One crank arm in a robot's lift takes its push from a connecting rod on one side and passes part of it to a tie rod on the other. A single pin through the arm serves both.

- Arm: 20 mm thick, bored 16 mm. An M6 thread enters the bore from the arm's tip at half thickness.
- Connecting rod: 15 mm thick, bush bore 16, starting 0.5 mm from the arm's first face.
- Tie rod: bush bore 12, from 0.5 to 9.5 mm off the arm's second face; the rod itself ends at 11.5 mm.
- Loads: 3.8 kN from the connecting rod, 2.9 kN from the tie rod.
- Both rods swing on the pin in dry bushes; the pin itself must not turn in the arm.
- The pin goes in from the connecting rod's side.
- Quantity: 1,200 a year.

Because it enters from one side, the pin steps down along its length: a 22 mm head, 16 mm through rod and arm, then a 12 mm tail for the tie rod. It is turned from 42CrMo4, hardened, and ground on its seat and both journals for the dry bushes.

The rod's journal is 16 mm long for a 15 mm rod, so the head keeps the rod on with 1 mm of play. The tail is 15.5 mm long. Its circlip groove starts 12 mm from the arm, just past the tie rod.

A groove 6.5 mm wide and 1 deep lies at the middle of the seat. The tip of an M6 set screw presses on its floor, which clamps the pin against turning and keeps it from sliding out.

Outside the arm, the tail's root is the most stressed section. There 2.9 kN × 5 mm = 14.5 N m gives 86 MPa. The 16 mm journal sees 3.8 kN × 8 mm, or 76 MPa.

CAD program (build123d, mm):

```python
"""Twin pin. The connecting rod runs under its head, the tie rod on its tail."""

from build123d import *

PIN_CHAMFER = 1
LINK_PIN = 12
ROD_T = 15
ROD_PIN = 16
TWIN_PIN_HEAD, TWIN_PIN_TAIL, TWIN_PIN_CLIP = (22, 5), 15.5, 12
CRANK_T = 20
SET_GROOVE = (6.5, 1)  # width and depth, for a set screw's tip
LEAD_IN = 0.5
UP = (Align.CENTER, Align.CENTER, Align.MIN)


def revolved(*profile):
    """A solid of revolution about z from (radius, z) corners."""
    with BuildPart() as body:
        with BuildSketch(Plane.XZ):
            with BuildLine():
                Polyline(*profile, close=True)
            make_face()
        revolve(axis=Axis.Z)
    return body.part


ROD_PIN_JOURNAL = ROD_T + 1
SEAT_FIT = 0.01
RUNNING_FIT = 0.04
TAIL_GROOVE = (11.5, 1.1)  # for a DIN 471 circlip of 12


def set_groove(d, z):
    return Pos(0, 0, z - SET_GROOVE[0] / 2) * ring(d - 2 * SET_GROOVE[1], 2 * d, SET_GROOVE[0])


def pin_shank(d, seat):
    """(radius, z) along a pin that is fixed below z = 0 and runs above it."""
    r = (d - SEAT_FIT) / 2
    return (0, -seat), (r - PIN_CHAMFER, -seat), (r, PIN_CHAMFER - seat), (r, 0), ((d - RUNNING_FIT) / 2, 0)


def headed_pin(d, seat, journal, head, groove_z):
    r, rim, top, c = (d - RUNNING_FIT) / 2, head[0] / 2, journal + head[1], LEAD_IN
    with BuildPart() as pin:
        add(revolved(*pin_shank(d, seat), (r, journal), (rim, journal), (rim, top - c), (rim - c, top), (0, top)))
        add(set_groove(d, groove_z), mode=Mode.SUBTRACT)
    return pin.part


TWIN_PIN_SIZES = (ROD_PIN, CRANK_T, ROD_PIN_JOURNAL, TWIN_PIN_HEAD, -CRANK_T / 2)


def ring(bore, outside, thickness):
    with BuildPart() as body:
        Cylinder(outside / 2, thickness, align=UP)
        Hole(bore / 2)
    return body.part


r, end, c = (LINK_PIN - RUNNING_FIT) / 2, -CRANK_T - TWIN_PIN_TAIL, LEAD_IN
with BuildPart() as pin:
    add(headed_pin(*TWIN_PIN_SIZES))
    add(revolved((0, end), (r - c, end), (r, end + c), (r, -CRANK_T), (0, -CRANK_T)))
    with Locations((0, 0, -CRANK_T - TWIN_PIN_CLIP - TAIL_GROOVE[1])):
        add(ring(TAIL_GROOVE[0], ROD_PIN, TAIL_GROOVE[1]), mode=Mode.SUBTRACT)

result = pin.part
```
